- Limits the tilt of a floating test body: it must touch a sleeve round a fixed column just past 30°, in any direction, while the body may also be spinning about its own axis.
- Datum: the pivot point, with the body level.
- Sleeve: anodised aluminium, upright, 200 mm across, from 174 to 218 mm below the pivot. It floats on foam round the column and gives about 10 mm in the hardest strike.
- The ring hangs from a deck whose underside is 95 mm below the pivot, on six spacers 20 mm long and 20 mm across. M5 screws on a 408 mm circle, the first at 15°.
- Each screw passes a pressed-in steel sleeve: 10 mm body, 15 mm long including a 14 × 1 mm flange at the lower end.
- Cables hang from 230 mm radius outward.
- Strike: about 750 N, possibly beside one screw. Two rings a year, used indoors.

The ring both strikes and slides, so I use acetal, which runs dry on anodised aluminium. The outline, cone and spot faces are milled from plate, and the holes are drilled. A laser would leave tapered walls in 15 mm acetal, too rough a fit for the pressed-in sleeves, and it gives off formaldehyde.

The steel sleeves set the thickness at 15 mm, which puts the lower face 130 mm below the pivot. To touch a 100 mm radius just past 30°, with 0.2 mm to spare, the mouth must be 2 × (100.2 + 130 sin 30°)/cos 30° = 381.5 mm.

The bore is a 30° cone, 13.5 mm high. At full tilt its wall stands upright and lies along the sleeve, so the blow is spread over a line and not taken by an edge. A 1.5 mm land keeps the upper edge from being sharp.

The outside is 430 mm, which leaves 6 mm of plastic outside each 10 mm hole and stays clear of the cables. Spot faces 16 mm across sink the sleeves' flanges flush.

The part in build123d (millimetres):

```python
"""Stop ring. Its lower face is at z = 0, 130 mm below the pivot, and z points up; PIVOT and STOP_Z are heights from the deck's upper face."""

from collections import namedtuple
from math import cos, hypot, radians, sin, tan
from build123d import *

STOP_SLEEVE_D = 200
TILT = 30
DECK_T = 10
ROW_Z = 68
ROW_PITCH = 26
ROW = 2
SHIM_T, SHIMS = 2, 2  # thickness and number of the shims that set the pivot's height
RIM_SCREW_Z = 7
BULKHEAD_Z = ROW_Z + ROW * ROW_PITCH - RIM_SCREW_Z
ROTOR_FACE = 24  # from the pivot up to the lowest shim
PIVOT = BULKHEAD_Z - SHIMS * SHIM_T - ROTOR_FACE  # the pivot's height over the deck's upper face
STOP_D = 430
STOP_T = 15
STOP_LAND = 1.5
STOP_CIRCLE = 408
STOP_AZ = 15
STOP_SPACER = 20, 20  # a higher pivot brings the stop earlier, and a lower one takes longer spacers
LIMITER_D = 10
LIMITER_FLANGE = (14, 1)
LIMITER_SPOT = 16
STOP_Z = -DECK_T - STOP_SPACER[1] - STOP_T
STOP_MOUTH = round(2 * (STOP_SLEEVE_D / 2 + 0.2 + (PIVOT - STOP_Z) * sin(radians(TILT))) / cos(radians(TILT)), 1)  # the ring's cone lies flat on the sleeve just past full tilt
Z = Vector(0, 0, 1)
FOOT = (Align.CENTER, Align.CENTER, Align.MIN)
Bore = namedtuple("Bore", "at along d depth tap tap_depth pitch sink ream", defaults=(0, 0, 0, 0, 0))
Arc = namedtuple("Arc", "r z radius")
POINT = tan(radians(31))  # a 118 degree drill's point, for each mm of radius


def polar(r, azimuth, z=0, t=0):
    """The point r out and t along the tangent at that azimuth."""
    a = radians(azimuth)
    return Vector(r * cos(a) - t * sin(a), r * sin(a) + t * cos(a), z)


def circle(d, count, z=0, start=0):
    return [polar(d / 2, start + 360 * k / count, z) for k in range(count)]


def facing(at, z, x=None):
    """A place whose z axis points that way."""
    return Location(Plane(origin=at, x_dir=x, z_dir=z))


def drilled(at, along, d, depth):
    return Bore(Vector(at), Vector(along), d, depth)


def holes(*groups):
    """Cuts drilled, tapped, reamed and countersunk holes in the part that is being built."""
    tools = []
    for h in (h for group in groups for h in group):
        mouth, full = (h.tap or h.ream or h.d) / 2, h.tap_depth or h.depth - 0.5 * bool(h.ream)
        rim = [(h.sink / 2, -0.6), (h.sink / 2, 0), (mouth, h.sink / 2 - mouth)] if h.sink else [(mouth, -0.6)]
        step = [(mouth, full), (h.d / 2, full)] if full < h.depth else []
        shape = [(0, -0.6), *rim, *step, (h.d / 2, h.depth), (0, h.depth + POINT * h.d / 2)]
        tools.append(facing(h.at, h.along) * Solid.revolve(Face(Wire.make_polygon([(r, 0, z) for r, z in shape])), 360, Axis.Z))
    add(tools, mode=Mode.SUBTRACT)


def chamfered(points):
    """A turned outline (r, z); a third number is the chamfer of that corner."""
    out = []
    for before, p, after in zip(points[-1:] + points[:-1], points, points[1:] + points[:1]):
        if isinstance(p, Arc) or len(p) == 2:
            out.append(p)
            continue
        for q in (before, after):
            share = p[2] / hypot(q[0] - p[0], q[1] - p[1])
            out.append((p[0] + (q[0] - p[0]) * share, p[1] + (q[1] - p[1]) * share))
    return out


def profile(points):
    """The half section of a turned piece."""
    points = chamfered(points)
    with BuildSketch(Plane.XZ) as sketch:
        with BuildLine():
            for a, b in zip(points, points[1:] + points[:1]):
                RadiusArc(a[:2], b[:2], b.radius) if isinstance(b, Arc) else Line(a[:2], b[:2])
        make_face()
    return sketch.sketch


STOP_CONE = STOP_T - STOP_LAND
STOP_BORE = STOP_MOUTH - 2 * STOP_CONE * tan(radians(TILT))
STOP_POSTS = circle(STOP_CIRCLE, 6, 0, STOP_AZ)
STOP_RING_HOLES = [drilled(p + Z * LIMITER_FLANGE[1], Z, LIMITER_D, STOP_T)._replace(sink=LIMITER_D + 1) for p in STOP_POSTS]

with BuildPart() as part:
    revolve(profile([(STOP_MOUTH / 2, 0), (STOP_D / 2, 0), (STOP_D / 2, STOP_T), (STOP_BORE / 2, STOP_T), (STOP_BORE / 2, STOP_CONE)]), Axis.Z)
    holes(STOP_RING_HOLES)
    with Locations(STOP_POSTS):
        Cylinder(LIMITER_SPOT / 2, LIMITER_FLANGE[1], align=FOOT, mode=Mode.SUBTRACT)

result = part.part
```
